Two hinges at right angles join each digit of a robot hand to its palm; this part lies between them. Sizes in mm from the first hinge's centre.

First hinge: axis y (toward the digit's back), on a palm lug 6.4 thick with a 6 radius end, 6.8 over its bosses; ±15° for fingers, ±40° for thumbs. Second: axis x, 15.5 further out, for a tongue 6.4 thick and 6.3 radius, also 6.8 over bosses; it bends 0 to 85°. Both have 3 mm pins fixed in lug and tongue, and 3 x 7 x 3 bearings on each side.

Cords of 0.5 mm work it. Two turn the first hinge at 4.85 radius, in the plane y -5. Two for the second hinge arrive in liners ending in 2 mm brass ferrules, 2.5 long, at y ±7.2, and pull with 40 N at stall. Further 1.2 mm liners pass on along the back, two in a finger and four in a thumb. Neighbouring fingers stand 20 apart. The shell of the hand's back reaches over their knuckles, from y 9.4 up, to 6 past the first hinge. 200 a year.

The part is two forks back to back, turned 90°. Both slots are 7 mm, which gives the bosses 0.1 mm a side. Only a 2 mm web parts them, as the hinges are just 15.5 mm apart and each needs 0.6 mm round its mate.

The cheeks are 3 and 3.5 mm thick, enough for the 3 mm bearings, and 12.6 mm across, so 2.8 mm of nylon remains round the seats, and 1.1 mm where the cords' groove runs. Seats are reamed 0.03 mm loose and the rings bonded.

Small eyes on back and underside hold the ferrules. At 40 N a ferrule presses on its floor with about 17 MPa. Slots beside the back eye pass the other liners.

A groove round the first fork, 4.6 mm in radius, is the drum for its cords, which are knotted behind two small holes.

Sintered nylon forms both forks and the eyes at once; cord holes are printed 0.09 mm small and drilled in a jig.

The part in CadQuery (millimetres):

```python
"""Knuckle."""

import math
import cadquery as cq

PLAY = 0.2  # of a ferrule in its seat
UNDERSIZE = 0.09  # of a pin's hole or a cord's way in nylon as printed, before it is reamed or drilled
BOND = 0.03  # play of a bearing's ring in a reamed or bored nylon seat, or on a journal that is nylon or can't be pressed in; epoxy fills it
BEARINGS = {"6808": (40, 52, 7), "6805": (25, 37, 7), "6800": (10, 19, 5), "636": (6, 22, 7), "684": (4, 9, 4), "683": (3, 7, 3)}
KNUCKLE = 15.5
FINGER_WIDE = 14
FINGER_R = 6.3
FINGER_SLOT = 7
FINGER_STEP, KNUCKLE_HALF = FINGER_R + 0.6, 6.5
CORD_HOLE = 1
DRUM_CORE = 4.6  # of each hinge of a digit
EYE = 7.2
EYE_FROM = -5.5
EYE_TOP = 9.1
FERRULE = {"d": 2, "way": CORD_HOLE}  # the brass cup on a liner's end: outside, and the cord's way in the nylon
EYE_LANES = (2.5, 3.8)  # of the liners that pass the knuckle for the middle hinge, and for the thumb's tip
SPREAD_TIE, SPREAD_TIE_R = 140, 5.2  # degrees round the knuckle's drum from the palm


def cheek_seats(half, lead=0.3):
    """The seats of a hinge's two 683 bearings, in line along y through the cheeks of a fork."""
    r = (BEARINGS["683"][1] + BOND) / 2
    return (
        cq.Workplane("XY")
        .polyline([(0, -half), (r + lead, -half), (r, -half + lead), (r, half - lead), (r + lead, half), (0, half)])
        .close()
        .revolve(360, (0, 0, 0), (0, 1, 0))
    )


def eye(wide, face):
    """An eye on the back or the underside of the knuckle."""
    end = FINGER_STEP - KNUCKLE
    return (
        cq.Workplane("XY", origin=(0, face * EYE_TOP / 2, end))
        .rect(wide, EYE_TOP)
        .extrude(EYE_FROM - end)
        .edges("|Z")
        .fillet(0.8)
    )


def make_knuckle():
    """Two forks at right angles: the first spreads on the palm's lug, the second carries the finger."""
    half, end = FINGER_WIDE / 2, FINGER_STEP - KNUCKLE

    spread = (
        cq.Workplane("XZ")
        .circle(FINGER_R)
        .extrude(KNUCKLE_HALF, both=True)
        .union(cq.Workplane("XY").rect(2 * FINGER_R, 2 * KNUCKLE_HALF).extrude(-FINGER_STEP))
    )
    finger = (
        cq.Workplane("YZ", origin=(0, 0, -KNUCKLE))
        .circle(FINGER_R)
        .extrude(half, both=True)
        .union(
            cq.Workplane("XY", origin=(0, 0, -KNUCKLE))
            .rect(FINGER_WIDE, 2 * FINGER_R)
            .extrude(KNUCKLE - FINGER_STEP + 0.3)
        )
    )
    knuckle = spread.union(finger).union(eye(11, 1)).union(eye(4.8, -1))  # eyes

    spread_slot = cq.Workplane("XY", origin=(0, 0, -FINGER_STEP + 0.3)).rect(20, FINGER_SLOT).extrude(FINGER_STEP + 9.7)
    finger_slot = cq.Workplane("XY", origin=(0, 0, end)).rect(FINGER_SLOT, 20).extrude(-FINGER_STEP - 10)
    finger_seats = cheek_seats(half).rotate((0, 0, 0), (0, 0, 1), 90).translate((0, 0, -KNUCKLE))
    knuckle = knuckle.cut(spread_slot).cut(cheek_seats(KNUCKLE_HALF)).cut(finger_slot).cut(finger_seats)

    # seats of the base hinge's liners, and ways for those of the outer hinges
    floors = cq.Workplane("XY", origin=(0, 0, end + 1.1)).pushPoints([(0, -EYE), (0, EYE)])
    ferrules = floors.circle((FERRULE["d"] + PLAY) / 2).extrude(4.7)
    cords = (
        cq.Workplane("XY", origin=(0, 0, end + 1.1))
        .pushPoints([(0, -EYE), (0, EYE)])
        .circle((FERRULE["way"] - UNDERSIZE) / 2)
        .extrude(-2)
    )
    near, far = EYE_LANES[0] - 0.7, EYE_LANES[1] + 0.8
    ways = (
        cq.Workplane("XY", origin=(0, KNUCKLE_HALF + 0.8, end))
        .pushPoints([(-(near + far) / 2, 0), ((near + far) / 2, 0)])
        .rect(far - near, 1.6)
        .extrude(EYE_FROM - end)
        .edges("|Z")
        .fillet(0.5)
    )
    knuckle = knuckle.cut(ferrules).cut(cords).cut(ways)

    # drum of the spread cords, and the holes that they are knotted behind
    drum = cq.Workplane("XZ", origin=(0, -4.4, 0)).circle(FINGER_R + 0.2).circle(DRUM_CORE).extrude(1.2)
    a = math.radians(SPREAD_TIE)
    ties = (
        cq.Workplane("XZ", origin=(0, -5, 0))
        .pushPoints([(s * SPREAD_TIE_R * math.sin(a), SPREAD_TIE_R * math.cos(a)) for s in (-1, 1)])
        .circle((CORD_HOLE - UNDERSIZE) / 2)
        .extrude(KNUCKLE_HALF - 5)
    )
    return knuckle.cut(drum).cut(ties)


result = make_knuckle()
```
